A drone's tail plugs onto two parallel boom tubes and comes off after every job. This is the tail's half of each joint.
- Datum: the face where the halves meet, on the tube's axis; forward is positive.
- The boom's socket is a cone, 29 across at the face and 25 at +16.
- A loose ring draws the joint home. Its inner lip is 34.3 across and 10 long and pulls from behind; its 40 mm thread has to slide back 20 to come free.
- The tail pod begins at -38, with a bore of 31.2, at least 50 deep.
- A signal plug, 14 across with a 17 mm shoulder, looks forward at +16 from a wall 6 thick. Its cable runs back inside.
- Load: 50 N across, 110 behind the face, and 15 N m of twist into the pod.
- Joined hundreds of times, with grit about; 240 a year.

Repeated joining in grit calls for a hard metal cone, so I turn it from 7075 and anodise it. The cone is 0.04 a side smaller than its socket. The flat faces therefore meet before it can wedge, so that it lets go again when the ring is undone. For this the cone has a groove round its foot, right against the flange, 1 wide and 0.5 deep. The turning tool leaves a radius of 0.2 to 0.4 in the corner there; without the groove, the socket's sharp mouth rides up on it, which holds the faces 0.05 to 0.15 apart. In the groove even a radius of 0.4 ends 0.1 below the cone's surface.

Behind it a flange, 37.6 across and 4 thick, gives the ring's lip something to pull on and still passes inside the 40 mm thread. Then comes a plain 34 mm barrel up to the pod. It is 34 long; less the 10 mm lip, the ring can slide back 24, which frees its thread.

The last 50 mm, at 31 across, is bonded into the pod. The 15 N m twist makes 970 N at its surface, spread over 4,870 mm²: 0.2 MPa. A 28 mm bore lets the cable through and leaves 1.5 mm of wall there. The front wall is 6 thick with a 14.1 hole, and an 18 mm recess behind takes the plug's shoulder.

The model, in CadQuery:

```python
"""Tail spigot."""

import cadquery as cq

THICK_PLY = 6
SIGNAL_D = 14
SHOULDER_BORE = 18
POD_FRONT = -1046
COUPLING_X = -1008  # where socket and spigot meet
CONE_D, CONE_TIP_D, CONE_LENGTH, CONE_PLAY = 29, 25, 16, 0.04
FLANGE_D, FLANGE_T, SPIGOT_D, SHANK_D, SHANK_LENGTH, SPIGOT_BORE = 37.6, 4, 34, 31, 50, 28
PLUG_PLAY = 0.05
RELIEF_WIDTH, RELIEF_DEPTH = 1, 0.5  # groove round the cone's foot; keeps the corner's radius clear of the socket's mouth


def turned(*profile):
    """A round piece about z from its profile (radius, z)."""
    return cq.Workplane("XZ").polyline(profile).close().revolve(360, (0, 0), (0, 1))


shoulder = POD_FRONT - COUPLING_X
end = shoulder - SHANK_LENGTH
foot = CONE_D / 2 - CONE_PLAY
relief_edge = foot - (CONE_D - CONE_TIP_D) / 2 * RELIEF_WIDTH / CONE_LENGTH  # the cone's radius where the groove begins

result = turned(
    (SIGNAL_D / 2 + PLUG_PLAY, CONE_LENGTH),
    (CONE_TIP_D / 2 - CONE_PLAY, CONE_LENGTH),
    (relief_edge, RELIEF_WIDTH),
    (foot - RELIEF_DEPTH, RELIEF_WIDTH),
    (foot - RELIEF_DEPTH, 0),
    (FLANGE_D / 2, 0),
    (FLANGE_D / 2, -FLANGE_T),
    (SPIGOT_D / 2, -FLANGE_T),
    (SPIGOT_D / 2, shoulder),
    (SHANK_D / 2, shoulder),
    (SHANK_D / 2, end + 0.5),
    (SHANK_D / 2 - 0.5, end),
    (SPIGOT_BORE / 2, end),
    (SPIGOT_BORE / 2, -FLANGE_T),
    (SHOULDER_BORE / 2, -FLANGE_T),
    (SHOULDER_BORE / 2, CONE_LENGTH - THICK_PLY),
    (SIGNAL_D / 2 + PLUG_PLAY, CONE_LENGTH - THICK_PLY),
)
```
